The work frame of a tilting easel has two side members. This is the right one. It turns and slides on one bolt and is steered by another.

Datum: the pivot bolt's axis with the frame upright; up is positive.
- Relative to this part, the 6 mm pivot bolt travels from +0.7 to −255.8 mm.
- A second M6 bolt, with a 6.3 mm square neck, carries the frame at −431.3 mm. The upright frame can be raised until that bolt is at −638.2 mm. 
- Both bolts clamp with 1,250 N. The round faces that press on this part are 22 mm across or more.
- Two cross rails, 60 × 16 mm, are centred at +95 and −735 mm, 7 mm behind the bolts' line. Their oval tenons are 46 × 8 × 7 mm, with pilots for 4 mm screws 14 mm above and below centre.
- Brushwork bends the part with 8 N m.
- 3,000 a year.

Two slots in line, not one long one, are the key to this part. The wood between them, 168 mm long, rests on the second bolt and carries the frame when the knobs are loose.

The member is beech, 34 × 16 mm and 924 mm long, which runs 17 mm past each rail. The slots are 7 mm wide, so a 22 mm washer bears on 7.5 mm of wood at each side. With the slot taken out, the section modulus is 3,056 mm³, and 8 N m gives 2.6 MPa.

The upper slot ends where the pivot bolt's travel ends. The lower one runs 1.8 mm further at each end, to allow for the square neck, which stops short of a round end.

The mortises are 7.5 mm deep in the inner face, with 0.1 mm round the tenon for glue. Countersunk screws come in from outside, so nothing stands proud there. Everything is routed or jig drilled from planed stock, hence the round ends.

The model, in CadQuery:

```python
"""Stile. z from the pivot."""

from math import asin, cos, degrees, radians, sin
import cadquery as cq

BOARD = 16
EASE = 2
CORNER = 5
BOLT = 6
SLOT_W = 7
SCREW_HOLE = 4.5
SCREW_HEAD = 8
UPRIGHT_W = 60
UPRIGHT_Y = 132
BACK_RAIL_Y = UPRIGHT_Y + (UPRIGHT_W - BOARD) / 2
UPPER_RAIL_Z = 736
TENON_T, TENON_W, TENON_L, GLUE_GAP = 8, 46, 7, 0.1
MORTISE_W, MORTISE_DEPTH = TENON_T + 2 * GLUE_GAP, TENON_L + 0.5
RAIL_SCREW_PITCH = 28
PIVOT_Y, PIVOT_Z = 120, 913
TILT = 1.7  # as it is set
TILT_BACK, TILT_FLAT = -0.6, 90  # against a rail of the frame that holds the pivot; at the end of the pivot's slot
NECK_SHORTFALL = 1.8  # a square neck stops so far short of a round slot end
STILE_L, STILE_W, STILE_Z, STAY_SLOT_END = 924, 34, -320, -640
FRAME_RAIL_Y = 7
FRAME_RAIL_PITCH = 830
TOP_RAIL_Z, BOTTOM_RAIL_Z = STILE_Z + FRAME_RAIL_PITCH / 2, STILE_Z - FRAME_RAIL_PITCH / 2
STAY_PITCH = 255
BRACKET_REACH = 18
STAY_PIN = (BACK_RAIL_Y - BOARD / 2 - BRACKET_REACH, UPPER_RAIL_Z)


def stay_pose(tilt):
    """At a tilt: the angle of the stay, the link that steers the second bolt, and how far down the stile from the pivot that bolt lies."""
    back, down, t = STAY_PIN[0] - PIVOT_Y, PIVOT_Z - STAY_PIN[1], radians(tilt)
    spread = asin((back * cos(t) + down * sin(t)) / STAY_PITCH)
    return tilt + degrees(spread), down * cos(t) - back * sin(t) + STAY_PITCH * cos(spread)


STAY_ANGLE, STAY_BOLT_DROP = stay_pose(TILT)
PIVOT_SLOT = [round(stay_pose(tilt)[1] - STAY_BOLT_DROP, 1) for tilt in (TILT_BACK, TILT_FLAT)]
STAY_SLOT = [round(NECK_SHORTFALL - STAY_BOLT_DROP, 1), STAY_SLOT_END]


def pair(pitch):
    return (-pitch / 2, pitch / 2)


def board(plane, width, height, thick=BOARD, corner=CORNER, ease=EASE):
    """A board about the origin of plane, with round corners and eased edges."""
    blank = cq.Workplane(plane).box(width, height, thick)
    across = cq.selectors.ParallelDirSelector(blank.plane.zDir)
    return blank.edges(across).fillet(corner).faces(across).edges().fillet(ease)


def rail_seats(post, y, heights):
    """Cuts the mortises and screw holes for rails into the post."""
    return (
        post.copyWorkplane(cq.Workplane("YZ", origin=(-BOARD / 2, 0, 0)))
        .pushPoints([(y, z) for z in heights])
        .slot2D(TENON_W - TENON_T + MORTISE_W, MORTISE_W, 90)
        .cutBlind(MORTISE_DEPTH)
        .copyWorkplane(cq.Workplane("YZ", origin=(BOARD / 2, 0, 0)))
        .pushPoints([(y, z + dz) for z in heights for dz in pair(RAIL_SCREW_PITCH)])
        .cskHole(SCREW_HOLE, SCREW_HEAD, 90, depth=BOARD)
    )


stile = board("YZ", STILE_W, STILE_L).translate((0, 0, STILE_Z))
for top, bottom in (PIVOT_SLOT, STAY_SLOT):
    stile = stile.cut(
        cq.Workplane("YZ", origin=(0, 0, (top + bottom) / 2))
        .slot2D(top - bottom + BOLT, SLOT_W, 90)
        .extrude(BOARD, both=True)
    )
stile = rail_seats(stile, FRAME_RAIL_Y, (BOTTOM_RAIL_Z, TOP_RAIL_Z))

result = stile
```
